This body holds a spray tip at the end of a drone's landing skid, takes liquid from the side, and stops dripping by a bought valve.

Datum: where the inlet axis crosses the nozzle axis; z toward the tip, mm.
- Inlet, square to z: a bonded spigot, 12 in diameter and 12 long.
- Valve cartridge, 10 in diameter and 12 long, flush with the front face.
- A gasket and a tip with a 15.5 flange are pressed on that face by an M18 x 1.5 cap, whose mouth reaches 9 back from it.
- Support: a saddle with a trough for a 20 mm round, 18 long, centred at z −30, bonded and tied.
- Water-based spray, 3 bar, 0.17 L/min.
- Knocks of 20 N at the tip.

Needed: 20 a year.

Most of this body is round, so it is turned from PVC rod, which stands the spray and bonds well. Only the side inlet is milled.

The front face is at z 32. Behind it come 9 mm of M18 x 1.5 thread and a 3 mm relief groove, where the tool runs out; the wall there is still 2.8 mm round the valve's bore. A 7 mm passage leads from the valve back past the inlet.

The inlet sits in a lug, 17 mm square, that leaves 2.45 mm of wall round the 12.1 mm socket. A 5 mm hole joins it to the passage, and the step between them stops the spigot. The lug runs into the round with 6.5 mm fillets.

Behind the inlet the body is solid, 20 mm in diameter to suit the saddle. It ends at z −58, beyond the saddle's whole length. Three shallow grooves run round the body, one of them ahead of the inlet.

The model, in build123d:

```python
"""Nozzle body."""

import math
from build123d import *

SMALL_PIPE_D = 12
SMALL_SOCKET_L = 12
GLUE = 0.1
NOZZLE_D = 20
NOZZLE_NOSE = 32
LONG_TAIL = 58
NOZZLE_WAY = 7
NOZZLE_THREAD = 18
NOZZLE_THREAD_L = 9
INLET_SEAT, INLET_W, INLET_BLEND = 4.5, 17, 6.5
VALVE_D = 10
VALVE_L = 12
LOW = (Align.CENTER, Align.CENTER, Align.MIN)


def outline(corners, plane=Plane.XY):
    """A sketch through corners (x, y) or (x, y, radius)."""
    points, ends = [Vector(*c[:2]) for c in corners], []
    with BuildSketch(plane) as sketch:
        with BuildLine():
            for k, (point, corner) in enumerate(zip(points, corners)):
                if len(corner) == 2:
                    ends.append((point, point))
                    continue
                back, on = (points[k - 1] - point).normalized(), (points[(k + 1) % len(points)] - point).normalized()
                half, radius = math.radians(back.get_angle(on)) / 2, corner[2]
                ends.append((point + back * (radius / math.tan(half)), point + on * (radius / math.tan(half))))
                ThreePointArc(ends[-1][0], point + (back + on).normalized() * (radius / math.sin(half) - radius), ends[-1][1])
            for (_, start), (end, _) in zip(ends, ends[1:] + ends[:1]):
                Line(start, end)
        make_face()
    return sketch.sketch


def turned(profile):
    """The half section (radius, z) of a round piece."""
    return outline(profile, Plane.XZ)


def rod(at, along, d, length, mode=Mode.ADD):
    add(Solid.make_cylinder(d / 2, length, Plane(at, z_dir=along)), mode=mode)


def bore(at, along, d, depth):
    rod(at, along, d, depth, Mode.SUBTRACT)


def ring(outer, inner, height):
    with BuildPart() as part:
        Cylinder(outer / 2, height, align=LOW)
        Cylinder(inner / 2, height, align=LOW, mode=Mode.SUBTRACT)
    return part.part


INLET_X = INLET_SEAT + SMALL_SOCKET_L
NOZZLE_RELIEF = (NOZZLE_THREAD - 2.4, 3)
NOZZLE_SHOULDER = NOZZLE_NOSE - NOZZLE_THREAD_L - NOZZLE_RELIEF[1]
NOZZLE_OUTSIDE = [(NOZZLE_THREAD / 2 - 1.1, NOZZLE_NOSE), (NOZZLE_THREAD / 2, NOZZLE_NOSE - 1.1), (NOZZLE_THREAD / 2, NOZZLE_SHOULDER), (NOZZLE_D / 2, NOZZLE_SHOULDER)]
NOZZLE_GROOVE, NOZZLE_WAY_END = (NOZZLE_D - 1.6, 2), -5


def nozzle_grooves(tail):
    return [z for z in (11, -13, -42) if z > 5 - tail]


def inlet_section():
    """The body's section at the lug that holds its inlet socket."""
    with BuildSketch() as sketch:
        Circle(NOZZLE_D / 2)
        Rectangle(INLET_X, INLET_W, align=(Align.MIN, Align.CENTER))
        fillet([v for v in sketch.vertices() if 0 < v.X < INLET_X - 1], INLET_BLEND)
    return sketch.sketch


tail = LONG_TAIL

with BuildPart() as part:
    revolve(turned([(0, NOZZLE_NOSE), *NOZZLE_OUTSIDE, (NOZZLE_D / 2, 2.5 - tail), (NOZZLE_D / 2 - 2.5, -tail), (0, -tail)]), Axis.Z)
    extrude(inlet_section(), INLET_W / 2, both=True)
    for z, groove in [(NOZZLE_SHOULDER, NOZZLE_RELIEF)] + [(z, NOZZLE_GROOVE) for z in nozzle_grooves(tail)]:
        with Locations((0, 0, z)):
            add(ring(NOZZLE_D + 2, *groove), mode=Mode.SUBTRACT)
    bore((0, 0, NOZZLE_NOSE), (0, 0, -1), VALVE_D, VALVE_L)
    bore((0, 0, NOZZLE_NOSE), (0, 0, -1), NOZZLE_WAY, NOZZLE_NOSE - NOZZLE_WAY_END)
    bore((INLET_SEAT, 0, 0), (1, 0, 0), SMALL_PIPE_D + GLUE, NOZZLE_D)
    bore((0, 0, 0), (1, 0, 0), 5, NOZZLE_D)

result = part.part
```
